- Closes a worm-gear chamber and carries one of the output's two bearings.
- Datum: output axis and joint face; z into the housing; x toward the worm's nose; y away from the worm.
- Housing: 42 mm bore. Above y 0 it opens into a pocket for the leads, from x −19 to 20.9 and up to y 21.8; the bore's wall remains beside the mounting boss and beyond x −19, and the corner round the upper thread, left of x −16.1 and above y 17.2, is solid. M3 threads at (−19.1, 20.2) and (−18.5, −18.5).
- Bearing cup: 32.1 mm outside, outer rim at z 3.3. Two lugs of 1.3 mm radius at (0, ±16) reach out to z 5.3. The hub bears in it from z 7.4 to 18.
- A wheel guard ends at z 7.6 and needs a stop there.
- A mounting boss of 4.6 mm radius stands at (18, 18.9). Housing walls lie at x −23.3 and y −23.4.
- The host's plate is at z −13.5, and a hexagon bar passes through.
- Loads: about 330 N radially and 74 N axially.
- Indoors, IP30; 30,000 a year.

The bearing load is mostly radial, so a pilot should carry it and not the screws. The cover is an A380 casting with a 41.95 mm pilot, 0.05 mm loose in the bore and 7.5 mm deep. That depth also stops the guard with 0.1 mm of play. Two M3 screws hold the cover shut against 74 N, and against tilt, because the radial load acts at z 12.7, 5.6 mm further in than the pilot's last contact. Both screws stand only 3.7 mm from the edge about which the cover would tip, so together they must hold (330 × 5.6 + 74 × 22.5) / 3.7 ≈ 950 N. Tightened to 0.6 N m, they clamp with about 2000 N, and the cover stays shut.

Joint face, pilot and the 32 mm cup seat are milled in one set-up, which keeps the bearing in line with the bore. The seat presses the cup by 0.1 mm. Two pockets take its lugs and stop it from turning.

The plate is 3.5 mm thick, which leaves 10 mm to the host's plate for screw heads. Its outline has two corners on the screws' side, a round one beside the worm, and a notch that clears the mounting boss by 0.3 mm. It covers the leads' pocket too, but for slits of 0.2 mm beside the notch, which IP30 allows.

A sloping recess leads to the 28.5 mm opening for hub and bar.

CAD program (build123d, mm):

```python
"""Gear cover. About the output's axis, with z = 0 on the joint face and the pilot upward; with stock, the casting."""

from math import radians, tan
from build123d import *

OUTPUT_X = 30.5
CENTRES = 23.5
LEAD_IN = 0.4
STOCK = 0.4
CORE_DRAFT = 2
BLOCK_TOP = 47.5
BLOCK_Y = 27
BLOCK_FILLET = 0.7
RECESS_Y = 21
RECESS_SLOPE = 15
OPENING_D = 28.5
CHAMBER_D = 42
FLOOR_Y = 16
JOINT_Y = 23.5
COVER_SCREWS = [(11.4, 43.7), (12, 5)]
MOUNTS = [(48.5, 42.4), (5.5, -5.5), (25.5, -5.5)]
MOUNT_BOSS_R = 4.6
M3_CLEAR = 3.4
CUP_SEAT_D = 32
CUP_RIM_Y = 20.2
LUG_R, LUG_L, LUG_PLAY = 1.3, 2.2, 0.25
COVER_R, COVER_CORNER, COVER_RECESS_R, COVER_PLAY = 22.5, 4, 17.5, 0.05
COVER_GAP = 0.3
LUGS = [(0, side * CUP_SEAT_D / 2) for side in (-1, 1)]


def outline(corners, plane=Plane.XY):
    """A face through corners (u, v), or (u, v, radius) where the corner is rounded."""
    with BuildSketch(plane) as sketch:
        with BuildLine():
            Polyline([corner[:2] for corner in corners], close=True)
        make_face()
        for u, v, radius in (corner for corner in corners if len(corner) == 3):
            fillet(sketch.vertices().sort_by_distance((u, v, 0))[0], radius)
    return sketch.sketch


stock = 0

top, thick = BLOCK_TOP - 0.5 - CENTRES, BLOCK_Y - JOINT_Y
pilot, high = (CHAMBER_D - COVER_PLAY) / 2, JOINT_Y - FLOOR_Y
floor, rim = JOINT_Y - RECESS_Y, JOINT_Y - CUP_RIM_Y
clear = MOUNT_BOSS_R + COVER_GAP
left, low = MOUNTS[0][0] - OUTPUT_X - clear, MOUNTS[0][1] - CENTRES - clear
plate = [(-COVER_R, -COVER_R, COVER_CORNER), (COVER_R, -COVER_R, COVER_R), (COVER_R, low, 1), (left, low, clear), (left, top, 1), (-COVER_R, top, 1)]
with BuildPart() as cover:
    extrude(-outline(plate, Plane.XY.offset(stock)).face(), thick + stock, taper=CORE_DRAFT)
    fillet(cover.faces().sort_by(Axis.Z)[0].edges(), BLOCK_FILLET)
    with BuildSketch():
        Circle(pilot + 1.5 * stock)
    extrude(amount=high, taper=CORE_DRAFT if stock else 0)
    lean = stock / 2
    hollow = [(0, -thick), (COVER_RECESS_R + (thick + floor) * tan(radians(RECESS_SLOPE)), -thick), (COVER_RECESS_R, floor),
              (OPENING_D / 2 - stock, floor), (OPENING_D / 2 - stock + lean / 2, rim + stock), (CUP_SEAT_D / 2 - stock - lean / 2, rim + stock),
              (CUP_SEAT_D / 2 - stock + lean / 2, high), (0, high)]
    revolve(outline(hollow, Plane.XZ), Axis.Z, mode=Mode.SUBTRACT)
    if not stock:
        chamfer(cover.faces().sort_by(Axis.Z)[-1].edges(), LEAD_IN)
    with BuildSketch(Plane.XY.offset(high)):
        with Locations(LUGS):
            Circle(LUG_R + LUG_PLAY)
    extrude(amount=-LUG_L - LUG_PLAY, taper=CORE_DRAFT, mode=Mode.SUBTRACT)
    with BuildSketch(Plane.XY.offset(-thick)):
        with Locations([(x - OUTPUT_X, z - CENTRES) for x, z in COVER_SCREWS]):
            Circle(M3_CLEAR / 2 + 0.1)
    extrude(amount=thick + STOCK, taper=CORE_DRAFT, mode=Mode.SUBTRACT)

result = cover.part
```
